A runner gripper needs a lever that turns a piston's push into grip on a sprue. One part must serve left and right. Datum: pivot axis, x forward, y outward, jaw parallel to the gripper's centre line at y -13.5; sizes in mm.

- Pivot: 4 m6 pin, in a slot 8.1 wide. Travel is from 10° open to 1.2° past parallel, where the tips meet.
- Piston: flat pad square to y, at y -2.5 open and 2.4 shut, 113 N. Room for the tail ends at x -29.
- Spring: 5.5 across, at x 7.3, pushing outward with 36 N open and 45 N shut.
- Slot floor under the open tail: y 0.9 up to x -7.8, then a 16 radius ramp centred at x 4.65, y 10.9.
- Body's nose ends at x 12.9; reach 30 past it.
- Grip: 45 N at the tip, on glass-filled sprues of 2 to 12. Marks are allowed.
- Quantity: 1,200 a year.

Glass fibre wears soft teeth, so the jaw is 42CrMo4, laser-cut from plate, milled, hardened and ground on its faces and bore. It is 8 mm thick and symmetrical, so turning it over makes the other hand.

The heel has a radius of 8 mm and touches the pad 24.1 mm behind the pivot when shut. The outermost teeth act at 47.4 mm, so the grip is (113 x 24.1 - 45 x 7.3) / 47.4 = 50.5 N before friction. A longer blade would eat the 5 N left for losses.

The blade tapers at 18 degrees, since bending falls toward the tip. The weakest section is behind the 3.5 mm deep spring pocket: 45 x 40 / (8 x 5.4² / 6) = 46 MPa.

The pocket is tilted 5 degrees, to be square to the spring near mid stroke. The tail and belly follow the slot's floor, so the open jaw nests there while its pin is pressed in. Two crossing sets of vee grooves, 0.4 mm deep, leave pyramids that bite in both directions.

The part in build123d (millimetres):

```python
"""Jaw."""

from math import ceil, cos, radians, sin, sqrt, tan
from build123d import *

LEAD_IN = 0.3
PIVOT_X, PIVOT_Y = 40.5, 13.5
SLOT_FLOOR_Y = 8.4
LUG_R, NEST_GAP = 4, 0.15  # the jaw's lug, and its gap to the ramp; the pin's chamfer takes that up
TAIL_RISE = 1  # the open tail's inner face lies so far outside the pivot, and so clears the piston's front edge when shut
RAMP_R, LEDGE_R = 16, 2.2  # the floor rises to the ledge in the slotting cutter's arc
BELLY_R = RAMP_R - NEST_GAP  # the jaw's face that lies along the ramp, tangent to the lug
RAMP_Y = SLOT_FLOOR_Y + RAMP_R
RAMP_X = PIVOT_X + sqrt((BELLY_R - LUG_R) ** 2 - (RAMP_Y - PIVOT_Y) ** 2)
JAW_T = 8
JAW_OPEN = 10  # degrees from parallel, at rest
JAW_BORE_D, JAW_BORE_SINK = 4.03, 4.7  # running fit on the pin
TAIL_L, KNEE_L, BACK = 26.8, 4, 8.8  # tail end and knee behind the pivot; the tail's outer face
SHOULDER_L, TIP_L, FACE = 13.25, 48.2, 12.5  # shoulder and tip ahead of the pivot; the teeth's crests
BLADE_TAPER = 18
TIP_R, KNEE_R, TAIL_R, ROOT_R, CREST_R = 1.5, 5, 1, 2.2, 0.5
BLEND_R = 6  # between heel and tail
HEEL_L, HEEL_R = 24.3, 8  # the round heel that the piston pushes; so far behind the pivot, it gives the rated grip
TOOTH_PITCH, TOOTH_DEPTH, TOOTH_ANGLE = 1.45, 0.4, 45  # two crossing sets of 90 degree grooves
GROOVES = ceil((TIP_L - SHOULDER_L + JAW_T / tan(radians(TOOTH_ANGLE))) / TOOTH_PITCH)
FIRST_GROOVE = (SHOULDER_L + TIP_L - (GROOVES - 1) * TOOTH_PITCH) / 2  # where it crosses the face's middle line
SEAT_L, SEAT_D, SEAT_DEPTH = 7, 6.2, 3.5  # spring seat ahead of the pivot
SEAT_TILT = JAW_OPEN / 2  # square to the spring near mid stroke
PAD_Z = 11
HEEL_Y = (PAD_Z + HEEL_R - PIVOT_Y + HEEL_L * sin(radians(JAW_OPEN))) / cos(radians(JAW_OPEN))  # the open jaw rests on its piston
ON_FLOOR = (Align.CENTER, Align.CENTER, Align.MIN)


def corner_at(sketch, x, y):
    return sketch.vertices().sort_by_distance((x, y, 0))[0]


def jaw_outline():
    """Blade, neck, pivot lug, belly, tail and heel. While the jaw is open, the tail lies along the ledge and the belly along the ramp."""
    def tail_face(x):
        return x, TAIL_RISE / cos(radians(JAW_OPEN)) - x * tan(radians(JAW_OPEN))

    ramp = Vector(RAMP_X - PIVOT_X, RAMP_Y - PIVOT_Y)
    belly_start = Vector(ramp.X - sqrt(BELLY_R**2 - (ramp.Y - TAIL_RISE) ** 2), TAIL_RISE).rotate(Axis.Z, -JAW_OPEN)
    belly_end = -LUG_R * ramp.normalized().rotate(Axis.Z, -JAW_OPEN)
    tip_outer = (TIP_L, BACK - (TIP_L + KNEE_L) * tan(radians(BLADE_TAPER)))
    with BuildSketch() as outline:
        with Locations((-HEEL_L, HEEL_Y)):
            Circle(HEEL_R)
        with Locations((-TAIL_L, 0)):
            Rectangle(TAIL_L, BACK, align=Align.MIN, mode=Mode.INTERSECT)
        with BuildLine():
            Polyline((0, -LUG_R), (SHOULDER_L, -LUG_R), (SHOULDER_L, -FACE), (TIP_L, -FACE), tip_outer, (-KNEE_L, BACK), (-TAIL_L, BACK), tail_face(-TAIL_L), belly_start)
            RadiusArc(belly_start, belly_end, -BELLY_R)
            RadiusArc(belly_end, (0, -LUG_R), -LUG_R)
        make_face()
        fillet(corner_at(outline, *tail_face(HEEL_R - HEEL_L)), BLEND_R)
        fillet(corner_at(outline, belly_start.X, belly_start.Y), LEDGE_R)
        fillet(corner_at(outline, SHOULDER_L, -LUG_R), ROOT_R)
        fillet([corner_at(outline, x, -FACE) for x in (SHOULDER_L, TIP_L)], CREST_R)
        fillet(corner_at(outline, *tip_outer), TIP_R)
        fillet(corner_at(outline, -KNEE_L, BACK), KNEE_R)
        fillet([corner_at(outline, -TAIL_L, y) for y in (0, BACK)], TAIL_R)
    return outline.sketch


with BuildPart() as jaw:
    extrude(jaw_outline(), amount=JAW_T / 2, both=True)

    # Pivot bore
    for face in (Plane.XY, Plane.XY.reverse()):
        with Locations(face.offset(JAW_T / 2)):
            CounterSinkHole(JAW_BORE_D / 2, JAW_BORE_SINK / 2, JAW_T / 2, 90)

    # Spring seat
    seat = Plane(Pos(SEAT_L, -LUG_R) * Rot(Z=-SEAT_TILT) * Rot(X=90))
    with Locations(seat):
        Hole(SEAT_D / 2, SEAT_DEPTH)
    with Locations(seat.offset(-LEAD_IN)):
        Cone(SEAT_D / 2, SEAT_D / 2 + 3 * LEAD_IN, 3 * LEAD_IN, align=ON_FLOOR, mode=Mode.SUBTRACT)

    # Teeth: two crossing sets of vee grooves leave rows of pyramids
    spacing = TOOTH_PITCH * sin(radians(TOOTH_ANGLE))
    flank = TOOTH_DEPTH + 0.05
    for hand in (1, -1):
        along = Vector(hand * cos(radians(TOOTH_ANGLE)), 0, sin(radians(TOOTH_ANGLE)))
        with BuildSketch(Plane((FIRST_GROOVE, -FACE, 0), x_dir=Vector(0, 1, 0).cross(along), z_dir=along)):
            with Locations(*[(k * spacing, TOOTH_DEPTH) for k in range(GROOVES)]):
                Polygon((-flank, -flank), (flank, -flank), (0, 0), align=None)
        extrude(amount=TIP_L, both=True, mode=Mode.SUBTRACT)

result = jaw.part
```
